- Chassis of a floor-standing garment steamer. Datum: centre of the base on the floor; x right, y back, z up, in mm.
- Housing: 218 x 298 outside, 2.5 walls, stands on it at z 36. Its pillars end at z 125 over (±56, -82) and (±40, 30), for 4.2 screws from below.
- Boiler feet at (±68, -41), z 57; water cup feet at (±40, 85), z 47.8; 3.5 screws from above.
- Drain: the water cup's 28 spout leaves at the back at x 0, z 52, through a notch 30 wide in the housing's lower edge.
- Pole: 28 tube at (0, 36), foot at z 10, dented front and back; 4.2 screw from below. The housing guides it again at z 240, and has a duct round it that ends at z 125.5.
- Wheels: two, 30 across and 17.2 wide, at (±61.5, 131), on 5 x 27 pins.
- Mains terminal strip inside; 7.2 cord leaves at the back.
- Load: 115 N down, 1 Nm of twist from the pole.
- Floor space: 250 x 350. 200,000 a year.

Everything in the base stands on this piece, so I mould it in one, with the posts rising from its floor. It is flame-retardant PP, because the mains terminals are screwed to it.

- The outside is 221 x 301 at the floor and tapers to 216 x 296 at the top, which also gives draft.
- Walls are 2.4 mm, save the pole's post: drafted inside and out, it thins from 3.8 at its foot to 1.4 at its mouth. The four tall pillars are cored from below, which keeps their walls thin and lets the screws in.
- The pole's socket fits closely only in its last 2.5 mm. Above that it opens with draft, since the housing holds the tube higher up. Two keys enter the tube's dents and take the twist.
- Each wheel has a bearing on both sides, so its pin is not a cantilever. The skirt is cut away toward the back so that the base can tilt.
- Ribs along the top edge locate the housing with 0.3 mm of play.

Three slides form the axle and cord holes.

CAD program (FreeCAD, mm):

```python
"""Plinth."""

import FreeCAD as App
import Part
from FreeCAD import Vector
from math import radians, tan

WALL = 2.5
CORNER_X, CORNER_Y = 46, 86
PLINTH_H, PLINTH_R, PLINTH_WALL = 36, (64.5, 62), 2.4
FLOOR_Z, SUMP_R = 8.5, 50
NOTCH_W, NOTCH_H = 90, 3.5
SHELL_R = 63
BOILER_Y = -41
POLE_Y = 36
CASE_POSTS, POST_TOP = [(-56, -82), (56, -82), (-40, 30), (40, 30)], 125
WHEEL_X, WHEEL_Y, WHEEL_D = 61.5, 131, 30
AXLE_X = 49.7
AXLE_D = 5
AXLE_L = 27
VENTS = [(x, BOILER_Y) for x in range(-24, 25, 8)]
CORD_X = -36
CORD_Z = 21
STRIP_AT, STRIP_PITCH = (-22, -112, 16.5), 8
TANK_Y = 103
SEAT_Z = 40
SEAT_PORT = 12
SEAT_EARS = [(-40, -18), (40, -18)]
DRAIN_Y = 164.5
DRAIN_R = 14
BOILER_Z = 57
FLANGE_T = 4.2
BOILER_EARS = [(-68, 0), (68, 0)]
LOWER = (28, 10, 507)
FOOT_H = 16
DENT_DEPTH = 1.3
FOOT_DENT = (-2, 6)

X_AXIS, Y_AXIS, Z_AXIS = Vector(1, 0, 0), Vector(0, 1, 0), Vector(0, 0, 1)


def lean(depth, degrees=1):
    return abs(depth) * tan(radians(degrees))


def copies(shape, places):
    """The shape repeated at each of the places."""
    return [shape.translated(Vector(x, y, 0)) for x, y in places]


def peg(d, z0, z1, draft=1):
    """A boss or hole that is d across at z0 and narrows toward z1."""
    return Part.makeCone(d / 2, d / 2 - lean(z1 - z0, draft), abs(z1 - z0), Vector(0, 0, z0), Vector(0, 0, z1 - z0))


def socket(d, mouth, floor):
    """A drafted hole whose last 2.5 mm are d across."""
    land = floor + 2.5
    return peg(d + 2 * lean(mouth - land, 0.6), mouth, land, 0.6).fuse(
        Part.makeCylinder(d / 2, land - floor, Vector(0, 0, floor))
    )


def pilot(screw, mouth, floor, share=0.8):
    """The hole for a tapping screw: that share of its diameter halfway down, 0.85 in glass-filled resin."""
    return peg(share * screw + lean(floor - mouth, 0.6), mouth, floor, 0.6)


def rectangle(x, y, z):
    corners = [(-1, -1), (1, -1), (1, 1), (-1, 1), (-1, -1)]
    return Part.makePolygon([Vector(i * x / 2, j * y / 2, z) for i, j in corners])


def block(x, y, z0, z1, draft=1):
    """A pad or pocket that is x by y at z0 and narrows toward z1."""
    less = lean(z1 - z0, draft)
    return Part.makeLoft([rectangle(x, y, z0), rectangle(x - 2 * less, y - 2 * less, z1)], True, True)


def dents(r, heights, grow=0, depth=DENT_DEPTH):
    """Two lengthwise dents in a round of radius r, front and back, between two heights."""
    low, high = heights
    dent = block(4.5 + 2 * grow, high - low + 2 * grow, r + 1, r - depth, draft=30)
    return [dent.rotated(Vector(), X_AXIS, a).translated(Vector(0, 0, (low + high) / 2)) for a in (-90, 90)]


def plan(z, r):
    """The base's outline at height z, its corners rounded to r."""
    corners = [(CORNER_X, CORNER_Y, 0), (-CORNER_X, CORNER_Y, 90), (-CORNER_X, -CORNER_Y, 180), (CORNER_X, -CORNER_Y, 270)]
    arcs = [Part.makeCircle(r, Vector(x, y, z), Z_AXIS, a, a + 90) for x, y, a in corners]
    edges = []
    for i, arc in enumerate(arcs):
        edges += [Part.makeLine(arcs[i - 1].Vertexes[-1].Point, arc.Vertexes[0].Point), arc]
    return Part.Wire(edges)


def levels(*rows):
    """The base's plan lofted straight through rows of (z, R)."""
    return Part.makeLoft([plan(z, r) for z, r in rows], True, True)


WHEELS = [(s * WHEEL_X, WHEEL_Y) for s in (-1, 1)]
EAR_POSTS = [(x, BOILER_Y, BOILER_Z) for x, _ in BOILER_EARS] + [(x, TANK_Y + y, SEAT_Z + SEAT_PORT - FLANGE_T) for x, y in SEAT_EARS]
STRIP_SCREWS = [(STRIP_AT[0], STRIP_AT[1] + s * STRIP_PITCH / 2) for s in (-1, 1)]


def sump(wall):
    room = levels((FLOOR_Z - wall, SUMP_R + wall - lean(wall)), (PLINTH_H + 5, SUMP_R + wall + lean(PLINTH_H + 5 - FLOOR_Z)))
    bay = 60 + 2 * (PLINTH_WALL - wall)  # a corner is left free for each wheel
    return room.cut(copies(block(bay, bay, 0, PLINTH_H + 6), [(s * (WHEEL_X + 20.6), WHEEL_Y + 11) for s in (-1, 1)]))


def skirt_notches():
    notch = block(NOTCH_W + 6, 40, -1, NOTCH_H, draft=45).translated(Vector(0, -CORNER_Y - PLINTH_R[0], 0))
    outline = [(WHEEL_Y - 25, -1), (WHEEL_Y + 29, -1), (WHEEL_Y + 29, 10), (WHEEL_Y - 25, -1)]
    # room to tilt on the wheels
    tilt = Part.Face(Part.makePolygon([Vector(-250, y, z) for y, z in outline])).extrude(Vector(500, 0, 0))
    wheels = copies(block(18.4, 20, -1, WHEEL_D - 2), [(x, y + 17) for x, y in WHEELS])
    return notch.fuse([tilt] + wheels).cut(levels((FLOOR_Z - PLINTH_WALL - 1, SUMP_R + 5), (PLINTH_H, SUMP_R + 6)))


def axle_core():
    r = AXLE_D / 2 + 0.1
    return Part.makeCylinder(r, AXLE_L + 2, Vector(0, 0, -2)).fuse(
        Part.makeCone(r, r + 1, 100 - AXLE_L, Vector(0, 0, AXLE_L))
    )


def cord_core():
    return (
        Part.makeCylinder(12.7 / 2, 6, Vector(0, 0, -6))  # strain relief's hole, 12.7 x 11.4
        .common(Part.makeBox(20, 11.4, 20, Vector(-10, -5.7, -10)))
        .fuse(peg(19, 60, 0))
    )


low, high = PLINTH_R
plinth = levels((0, low), (PLINTH_H, high)).cut(
    levels((-1, low - PLINTH_WALL), (PLINTH_H - PLINTH_WALL, high - PLINTH_WALL + 0.2)).cut(sump(PLINTH_WALL))
)
for s in (-1, 1):  # the axles' outer bearings
    bearing = block(3, 42, PLINTH_H - 1, 8, draft=0.6).translated(Vector(s * (WHEEL_X + 10.7), WHEEL_Y, 0))
    plinth = plinth.fuse(bearing.common(levels((0, low - 1), (PLINTH_H, high - 1))))
plinth = plinth.cut(sump(0)).cut(skirt_notches())

spigot = SHELL_R - WALL - 1.3  # ribs that locate the shell
plinth = (
    plinth
    .fuse(copies(block(2, 120, PLINTH_H, PLINTH_H + 3), [(s * (CORNER_X + spigot), 0) for s in (-1, 1)]))
    .fuse(copies(block(70, 2, PLINTH_H, PLINTH_H + 3), [(0, s * (CORNER_Y + spigot)) for s in (-1, 1)]))
    # saddle that closes the shell's notch under the drain
    .fuse(block(36, 2.2, PLINTH_H, PLINTH_H + 11).translated(Vector(0, CORNER_Y + spigot, 0)))
    .cut(Part.makeCylinder(DRAIN_R + 0.15, 30, Vector(0, DRAIN_Y, SEAT_Z + SEAT_PORT), Vector(0, -1, 0)))
)

plinth = plinth.fuse(copies(peg(18, FLOOR_Z, POST_TOP), CASE_POSTS)).cut(
    copies(peg(13.6, 0, POST_TOP - WALL).fuse(Part.makeCylinder(4.6 / 2, POST_TOP)), CASE_POSTS)
)
for x, y, top in EAR_POSTS:
    at = Vector(x, y, 0)
    plinth = (
        plinth.fuse(peg(10.5, FLOOR_Z, top).translated(at))
        .cut(peg(6.6, 0, top - 15).translated(at))
        .cut(pilot(3.5, top, top - 13).translated(at))
    )
plinth = plinth.fuse(copies(peg(5.4, FLOOR_Z, STRIP_AT[2]).cut(pilot(2.2, STRIP_AT[2], FLOOR_Z)), STRIP_SCREWS))

# with the shell's duct it walls the pole off from the wires
plinth = (
    plinth.fuse(peg(LOWER[0] + 8, FLOOR_Z, POST_TOP, 0.6).translated(Vector(0, POLE_Y, 0)))
    .cut(socket(LOWER[0] + 0.35, POST_TOP, LOWER[1]).translated(Vector(0, POLE_Y, 0)))
    .cut(Part.makeCylinder(4.6 / 2, LOWER[1], Vector(0, POLE_Y, 0)))
)
for key in dents(LOWER[0] / 2 + 0.15, FOOT_DENT, -0.15):  # enter the tube's dents
    key = key.common(Part.makeCylinder((LOWER[0] + 3) / 2, FOOT_H + 1, Vector(0, 0, -1)))
    plinth = plinth.fuse(key.translated(Vector(0, POLE_Y, LOWER[1])))

plinth = plinth.cut(copies(block(3, 40, 0, FLOOR_Z + 1, draft=0), VENTS))
for s in (-1, 1):
    plinth = plinth.cut(
        axle_core().rotated(Vector(), Y_AXIS, s * 90).translated(Vector(s * AXLE_X, WHEEL_Y, WHEEL_D / 2))
    )
plinth = plinth.cut(
    cord_core().rotated(Vector(), X_AXIS, -90).translated(Vector(CORD_X, CORNER_Y + SUMP_R + PLINTH_WALL, CORD_Z))
)

result = plinth.removeSplitter()
Part.show(result)
```
